Please design the rear housing of a hydraulic gear pump; we build 3,000 a year, one in each. Datum: the joint face, midway between the gear axes, x toward the inlet, y up, z forward.

- Two gears at y ±22.5, 52.92 across the tips and 42 wide, with a 6 mm plate on each side and 0.3 end float.
- Two pressed bushes, 28 by 25 long, behind them. Oil leaking past these must reach a channel in the plate's back, from x 1 out through its inlet edge, y ±4.
- Front cover: M14 × 120 bolts from the rear at (±48, ±45), 3 mm washers, ends at z 28.5; 8 mm dowels at (30, ±51).
- Code 61 hose flanges, M10, long pitch along y: inlet 32 bore, 58.7 by 30.2; outlet opposite, 25 bore, 52.4 by 26.2.

Loads are 210 bar, 315 at proof, and 18 kN a bush. Keep within 120 mm behind the joint. Oil reaches 90 °C.

Pressure and stiffness decide the material: the gears run 0.04 mm from the wall, so I choose ductile iron. It is sand cast, then milled. The parting lies across the shafts at z −30, within the port pads, so the pads draw freely.

The pocket has two 53 mm bores and is 54.3 mm deep: 42 + 12 + 0.3. At 210 bar its 98 mm height gives 2,060 N per millimetre of depth. The crowns, 19 mm thick at the joint, take that at 54 MPa on average, before bending.

Each bush seat ends in a 26 mm sump, whose rim stops the bush. Slots join both sumps to an 8 mm drain at x 4, which opens opposite the plate's channel.

The bolt seats lie at z −88.5, since 120 − 28.5 − 3 = 88.5. The port faces stand at x ±68, with M10 threads 20 mm deep. About 3 mm of iron remains between the inlet's threads and the bolt holes.

The model, in FreeCAD:

```python
"""Body."""

import math
import FreeCAD as App
import Part
from FreeCAD import Vector

GEAR_WIDTH = 42
CENTRES = 45
POCKET_D = 53
AXIS_Y = CENTRES / 2
AXES = [(0, AXIS_Y), (0, -AXIS_Y)]  # drive, idler
BUSH_D = 28
BUSH_L = 25
BUSH_SUNK = 0.5
PLATE_T = 6
SIDE_GAP, BACK_GAP = 0.04, 0.11  # before and behind each plate
POCKET_DEPTH = GEAR_WIDTH + 2 * (SIDE_GAP + PLATE_T + BACK_GAP)
STOCK, DRAFT, EDGE_R, FILLET_R, BLEND_R, SEAM = 2.5, 1, 2.5, 2, 20, 0.8
BOLT_X = 48
BOLT_Y = 45
BOLT_HOLE = 15
BOLTS = [(-BOLT_X, BOLT_Y), (BOLT_X, BOLT_Y), (BOLT_X, -BOLT_Y), (-BOLT_X, -BOLT_Y)]
LOBE_R, CROWN_R = 16.5, 46
SEAT_DEPTH, LEAD_IN = BUSH_SUNK + BUSH_L, 0.5  # bush seats
SUMP_D, SUMP_H = 26, 4  # a room behind each bush, whose rim stops it
DRAIN, DRAIN_D, DRAIN_DEPTH = (4, 0), 8, SEAT_DEPTH + SUMP_H  # between the seats, and open to neither
LINK_D, LINK_SHIFT = 25, 7.5  # a round slot links each sump to the drain
DOWEL_D = 8
DOWEL_DEPTH = 17
DOWEL_TIGHT = DOWEL_D - 0.02
DOWELS = [(30, 51), (30, -51)]  # both on the inlet side, so the cover fits one way
BODY_PARTING, BODY_DRAFT, BODY_L, SHOULDER_L = -30, 2, 100.5, 87.5
SPINE_W, SPINE_R, BULGE_R, BULGE_L, REAR_INSET = 60, 10, 33, 99.5, 0.3
BOLT_SEAT_Z, BOLT_SEAT_D = -88.5, 26
CUSP_R, MOUTH, MOUTH_ANGLE = 6, 0.3, 30  # the pocket's lead-in is narrow: the ends of a rubber seal in the front plate's back must fill it
PAD_X, PAD_Z, PAD_W, PAD_H, PAD_R, PAD_DRAFT = 68, -31, 53.5, 96.5, 9, 8
PORT_Z, PORT_THREAD, PORT_SINK = -30, 10, 10.8
PORT_THREAD_L, PORT_DRILL_L = 20, 25
OUTLET = (25, 52.4, 26.2)  # SAE J518 code 61, 1 inch: bore, long pitch, short pitch
INLET = (32, 58.7, 30.2)  # SAE J518 code 61, 1 1/4 inch
PORT_END = 12  # the ports end this far from the middle
FIELD_X, FIELD_Z, FIELD_W, FIELD_H, FIELD_R = 61, -70, 20, 62, 8  # floor of the marking field, and its run-outs


def facing(z, way=1):
    """The plane across the shafts at z, looking forward (1) or back (-1)."""
    return App.Placement(Vector(0, 0, z), App.Rotation(Vector(0, 1, 0), 0 if way > 0 else 180))


def side(x, z=0):
    """The plane of a side face at x, looking outward: its x runs along the shafts, its y up or down."""
    out = math.copysign(1, x)
    return App.Placement(Vector(x, 0, z), App.Rotation(Vector(0, 0, 1), Vector(0, -out, 0), Vector(out, 0, 0)))


def turned(points):
    """A solid of revolution about z through the points (diameter, z)."""
    profile = [Vector(d / 2, 0, z) for d, z in points]
    face = Part.Face(Part.makePolygon(profile + profile[:1]))
    return face.revolve(Vector(0, 0, 0), Vector(0, 0, 1), 360)


def drilled(d, depth, mouth=0):
    """A hole down from z = 0, with the point of a 140 degree drill and a 90 degree countersink."""
    point, top = d / 2 * math.tan(math.radians(20)), [(mouth, 0), (d, (d - mouth) / 2)] if mouth else [(d, 0)]
    return turned([(0, 0), *top, (d, -depth), (0, -depth - point)])


def tapped(d, pitch, thread, depth, mouth):
    core = d - pitch
    point = core / 2 * math.tan(math.radians(20))
    return turned(
        [
            (0, 0),
            (mouth, 0),
            (d, (d - mouth) / 2),
            (d, -thread),
            (core, -thread),
            (core, -depth),
            (0, -depth - point),
        ]
    )


def spread(tool, points, plane=App.Placement()):
    """The tool at each of the points on a plane."""
    tools = Part.Compound([tool.translated(Vector(x, y, 0)) for x, y in points])
    tools.Placement = plane
    return tools


def slot(start, end, r, height):
    """A round-ended slot between two centres, drawn up along z."""
    along = (end - start).normalize() * r
    across = Vector(-along.y, along.x, 0)
    curves = [
        Part.LineSegment(start - across, end - across),
        Part.Arc(end - across, end + along, end + across),
        Part.LineSegment(end + across, start + across),
        Part.Arc(start + across, start - along, start - across),
    ]
    return Part.Face(Part.Wire([c.toShape() for c in curves])).extrude(Vector(0, 0, height))


def port_screws(port):
    return [(a * port[2] / 2, b * port[1] / 2) for a, b in [(-1, 1), (1, 1), (1, -1), (-1, -1)]]


def contour(stops):
    """A closed wire: a line to each stop (x, y), a short arc to each stop (x, y, centre x, centre y)."""
    edges = []
    start = Vector(stops[-1][0], stops[-1][1], 0)
    for x, y, *centre in stops:
        end = Vector(x, y, 0)
        if centre:
            c = Vector(centre[0], centre[1], 0)
            middle = c + ((start - c) + (end - c)).normalize() * (end - c).Length
            edges.append(Part.Arc(start, middle, end).toShape())
        else:
            edges.append(Part.LineSegment(start, end).toShape())
        start = end
    return Part.Wire(edges)


def both_halves(stops):
    """The stops, and the same again half a turn on."""
    return stops + [tuple(-value for value in stop) for stop in stops]


def outline(inset=0):
    """A casting's widest section: four bolt lobes and a crown over each gear."""
    x, y = BOLT_X + LOBE_R - inset, BOLT_Y + LOBE_R - inset
    # the blends' centres, seen from the crown's, and where blend and crown meet
    rise = BOLT_Y + LOBE_R + BLEND_R - AXIS_Y
    blend_x = math.sqrt((CROWN_R + BLEND_R) ** 2 - rise**2)
    share = (CROWN_R - inset) / (CROWN_R + BLEND_R)
    crown_x, crown_y = blend_x * share, AXIS_Y + rise * share
    return contour(
        both_halves(
            [
                (x, BOLT_Y),
                (BOLT_X, y, BOLT_X, BOLT_Y),
                (blend_x, y),
                (crown_x, crown_y, blend_x, AXIS_Y + rise),
                (-crown_x, crown_y, 0, AXIS_Y),
                (-blend_x, y, -blend_x, AXIS_Y + rise),
                (-BOLT_X, y),
                (-x, BOLT_Y, -BOLT_X, BOLT_Y),
            ]
        )
    )


def spine_section(inset=0):
    """The two crowns, cut to the spine's width and rounded at the corners."""
    x, crown, corner_r = SPINE_W / 2 - inset, CROWN_R - REAR_INSET - inset, SPINE_R - inset
    corner_x = x - corner_r
    rise = math.sqrt((crown - corner_r) ** 2 - corner_x**2)
    share = crown / (crown - corner_r)
    y, crown_x, crown_y = AXIS_Y + rise, corner_x * share, AXIS_Y + rise * share
    return contour(
        both_halves(
            [
                (x, y),
                (crown_x, crown_y, corner_x, y),
                (-crown_x, crown_y, 0, AXIS_Y),
                (-x, y, -corner_x, y),
            ]
        )
    )


def pocket(z, growth=0):
    """The figure of eight round both gears."""
    gear, cusp = POCKET_D / 2 + growth, CUSP_R - growth
    cusp_x = math.sqrt((gear + cusp) ** 2 - AXIS_Y**2)
    share = gear / (gear + cusp)
    x, y = cusp_x * share, AXIS_Y * (1 - share)
    arcs = [
        Part.Arc(Vector(x, y, z), Vector(0, AXIS_Y + gear, z), Vector(-x, y, z)),
        Part.Arc(Vector(-x, y, z), Vector(cusp - cusp_x, 0, z), Vector(-x, -y, z)),
        Part.Arc(Vector(-x, -y, z), Vector(0, -AXIS_Y - gear, z), Vector(x, -y, z)),
        Part.Arc(Vector(x, -y, z), Vector(cusp_x - cusp, 0, z), Vector(x, y, z)),
    ]
    return Part.Wire([arc.toShape() for arc in arcs])


def bearing_holes():
    """Bush seats, their sumps and the drain, down from z = 0."""
    seat = turned(
        [
            (0, 0),
            (BUSH_D + 2 * LEAD_IN, 0),
            (BUSH_D, -LEAD_IN),
            (BUSH_D, -SEAT_DEPTH),
            (SUMP_D, -SEAT_DEPTH),
            (SUMP_D, -DRAIN_DEPTH),
            (0, -DRAIN_DEPTH),
        ]
    )
    holes = drilled(DRAIN_D, DRAIN_DEPTH).translated(Vector(*DRAIN, 0)).fuse(spread(seat, AXES))
    for x, y in AXES:
        start = Vector(x, y, -DRAIN_DEPTH)
        end = start + (Vector(*DRAIN, -DRAIN_DEPTH) - start).normalize() * LINK_SHIFT
        holes = holes.fuse(slot(start, end, LINK_D / 2, SUMP_H))
    return holes.removeSplitter()


def drafted(section, plane, length, draft, inset=0):
    """A section drawn out from a plane, narrowing by the draft."""
    end = section(inset + length * math.tan(math.radians(draft)))
    end.translate(Vector(0, 0, length))
    solid = Part.makeLoft([section(inset), end], True)
    solid.Placement = plane
    return solid


def round_rear(solid, r):
    """The solid with the edges of its rearmost face rounded."""
    rear_face = min(solid.Faces, key=lambda f: f.CenterOfMass.z)
    return solid.makeFillet(r, rear_face.Edges)


def is_inside_corner(edge, solid):
    """Whether a casting takes a fillet at the edge."""
    middle = edge.valueAt(edge.getParameterByLength(edge.Length / 2))
    normals = [face.normalAt(*face.Surface.parameter(middle)) for face in solid.ancestorsOfType(edge, Part.Face)]
    if normals[0].getAngle(normals[-1]) <= math.radians(10):
        return False
    return solid.isInside(middle + (normals[0] - normals[-1]).normalize() * 0.05, 1e-6, True)


def pad(x):
    """A port pad with its stock."""
    foot = FIELD_X - 1
    spread_out = (PAD_X - foot) * math.tan(math.radians(PAD_DRAFT))
    w, h, ridge = PAD_W / 2 + spread_out, PAD_H / 2 + spread_out, BODY_PARTING - PAD_Z
    low = h - w * math.tan(math.radians(1.2 * DRAFT))  # top and bottom edge fall away from the parting
    points = [(-w, -low), (ridge, -h), (w, -low), (w, low), (ridge, h), (-w, low)]
    corners = [Vector(a, b, 0) for a, b in points]
    r = PAD_R + spread_out

    def section(inset):
        stops = []
        for i, corner in enumerate(corners):
            back = (corners[i - 1] - corner).normalize()
            ahead = (corners[(i + 1) % len(corners)] - corner).normalize()
            half = back.getAngle(ahead) / 2
            centre = corner + (back + ahead).normalize() * (r / math.sin(half))
            # where the corner's arc begins and ends
            first, last = [
                centre + (corner + way * (r / math.tan(half)) - centre) * (1 - inset / r) for way in (back, ahead)
            ]
            stops += [(first.x, first.y), (last.x, last.y, centre.x, centre.y)]
        return contour(stops)

    return drafted(section, side(math.copysign(foot, x), PAD_Z), PAD_X + STOCK - foot, PAD_DRAFT)


def body_casting():
    rearward = facing(BODY_PARTING, -1)
    front = drafted(outline, facing(BODY_PARTING), STOCK - BODY_PARTING, DRAFT)
    rear = round_rear(drafted(outline, rearward, SHOULDER_L + BODY_PARTING, BODY_DRAFT), EDGE_R)
    # runs on over the rear bearings
    spine = round_rear(drafted(spine_section, rearward, BODY_L + BODY_PARTING, BODY_DRAFT), 2 * EDGE_R)
    # crosses the rear between the bolts
    bulge = Part.makeCylinder(BULGE_R, 2 * PAD_X, Vector(-PAD_X, 0, BULGE_R - BULGE_L), Vector(1, 0, 0))
    bulge = bulge.common(drafted(outline, rearward, BODY_L + BODY_PARTING, BODY_DRAFT, REAR_INSET)).Solids[0]
    bulge = bulge.makeFillet(EDGE_R, [e for e in bulge.Edges if abs(e.CenterOfMass.x) > BOLT_X])
    casting = front.fuse(rear).fuse(spine).fuse(bulge).fuse(pad(-1)).fuse(pad(1)).Solids[0]
    casting = casting.makeFillet(FILLET_R, [e for e in casting.Edges if is_inside_corner(e, casting)])

    seat_h = EDGE_R - SHOULDER_L - BOLT_SEAT_Z + STOCK
    seat_end = BOLT_SEAT_D - 2 * seat_h * math.tan(math.radians(BODY_DRAFT))
    bolt_seat = turned([(0, 0), (BOLT_SEAT_D, 0), (seat_end, -seat_h), (0, -seat_h)])
    left_seats = spread(bolt_seat, [(x, y) for x, y in BOLTS if x < 0], facing(EDGE_R - SHOULDER_L))
    right_seats = left_seats.rotated(Vector(0, 0, 0), Vector(0, 0, 1), 180)
    return casting.fuse(left_seats).fuse(right_seats)


# machined joint and port faces
envelope = Part.makeBox(2 * PAD_X, 4 * CROWN_R, 2 * BODY_L, Vector(-PAD_X, -2 * CROWN_R, -2 * BODY_L))
body = body_casting().common(envelope).Solids[0]
joint_face = max(body.Faces, key=lambda f: f.CenterOfMass.z)
body = body.makeChamfer(SEAM, joint_face.Edges)

for x, port in [(-PAD_X, OUTLET), (PAD_X, INLET)]:
    port_face = side(x, PORT_Z)
    screw_hole = tapped(PORT_THREAD, 1.5, PORT_THREAD_L, PORT_DRILL_L, PORT_SINK)
    body = body.cut(Part.makeCylinder(port[0] / 2, PAD_X - PORT_END, Vector(x, 0, PORT_Z), Vector(-x, 0, 0)))
    body = body.cut(spread(screw_hole, port_screws(port), port_face))

field_x, field_z = -FIELD_X - FIELD_R, FIELD_Z - FIELD_W / 2
marking_field = slot(
    Vector(field_x, -FIELD_H / 2, field_z), Vector(field_x, FIELD_H / 2, field_z), FIELD_R, FIELD_W
)
body = body.cut(marking_field)

# gear pocket with its lead-in
mouth_depth = MOUTH / math.tan(math.radians(MOUTH_ANGLE))
mouth = Part.makeLoft([pocket(0, MOUTH), pocket(-mouth_depth)], True)
gear_pocket = Part.Face(pocket(-mouth_depth)).extrude(Vector(0, 0, mouth_depth - POCKET_DEPTH)).fuse(mouth)
body = body.cut(gear_pocket)

body = body.cut(bearing_holes().translated(Vector(0, 0, -POCKET_DEPTH)))
body = body.cut(spread(drilled(DOWEL_TIGHT, DOWEL_DEPTH, DOWEL_D + 2 * LEAD_IN), DOWELS))
body = body.cut(spread(Part.makeCylinder(BOLT_HOLE / 2, BODY_L, Vector(0, 0, -BODY_L)), BOLTS))
body = body.cut(
    spread(Part.makeCylinder(BOLT_SEAT_D / 2 + 0.5, BODY_L, Vector(0, 0, BOLT_SEAT_Z - BODY_L)), BOLTS)
)

result = body
Part.show(result)
```
